Eight thin rods round an ion beam steer it. Design the insulator that holds one set; each instrument has two sets, one above the other, so 120 a year.

Zero is the insulator's lower end, on the beam's axis. The rods are 1.5 mm thick and 28 mm long, evenly spaced on a 5.5 mm circle, and start at 2 mm. Each carries 20 to 180 V. The metal housing has a 56 mm bore, which must centre the insulator. The lower set stands at zero on an earthed plate. The upper one rests at 23 mm on a spacer tube of 52 mm bore. Another such tube stands on either set at 28 mm.

An earthed tube, 15 mm thick, passes upright 18 mm off the axis. The lower set's eight leads climb past the upper set, 50° anticlockwise from that tube, seen from above. Everything works in high vacuum, and the beam should see as little insulator as possible.

The rods need exact places and good insulation in vacuum, so the sleeve is alumina. It is pressed, turned and drilled while soft, then fired. Firing shrinks the piece and leaves its sizes true to about 1%, so the rim, the head's two bearing faces and the stem's foot are ground afterwards. The earthed tube's opening is ground too: a piece that shrinks 1% too far has it 0.18 mm out of place and 0.08 mm tighter all round. That is 0.26 mm, and the tube has only 0.2 mm of room all round.

- **Head:** 5 mm thick and 55.96 mm across. It centres in the 56 mm bore with 0.02 mm all round, and the spacer tubes bear on its edge.
- **Stem:** 16 mm thick and 23 mm long. It keeps the rods parallel, and the lower set stands on it.
- **Grooves:** eight 1.55 mm holes break into a 5 mm bore. They wrap more than half of each rod and are metallised for brazing, but only from 2 mm up: metal at the lower end would short the lower set's rods to the earthed plate. The rods stand 0.5 mm proud of the ceramic, so the beam passes mostly metal.
- **Insulation:** 0.55 mm of ceramic separates neighbouring grooves. At 160 V that is about 290 V/mm.
- **Openings in the head:** 15.4 mm for the earthed tube, and three of 7 mm for leads and pumping, one of them on the leads' side.

The model, in CadQuery:

```python
"""Octopole sleeve."""

import cadquery as cq

SLIP = 0.04  # it comes off what is pushed into a bore

STACK_D = 56
STEM_D = 16
SLEEVE_STEM = 23
SLEEVE_HEAD = 5
WIRE_D = 1.5
OCTOPOLE_D = 5.5
LENS_ROD_R = 18
ROD_SCREEN = (15, 13)
NOSE_PORT_TURN = 50

sleeve = (
    cq.Workplane("XY")
    .circle(STEM_D / 2)
    .extrude(SLEEVE_STEM)
    .faces(">Z")
    .workplane(origin=(0, 0, 0))
    .circle((STACK_D - SLIP) / 2)
    .extrude(SLEEVE_HEAD)
)

sleeve = (
    sleeve.faces(">Z")
    .workplane(origin=(0, 0, 0))
    .pushPoints([(LENS_ROD_R, 0)])
    .hole(ROD_SCREEN[0] + 0.4)
    .polarArray(28 / 2, NOSE_PORT_TURN, 360, 3)
    .hole(7)  # for leads and pumping
    .pushPoints([(0, 0)])
    .hole(OCTOPOLE_D - 0.5)
    .polarArray(OCTOPOLE_D / 2, 22.5, 360, 8)
    .hole(WIRE_D + 0.05)
)

result = sleeve
```
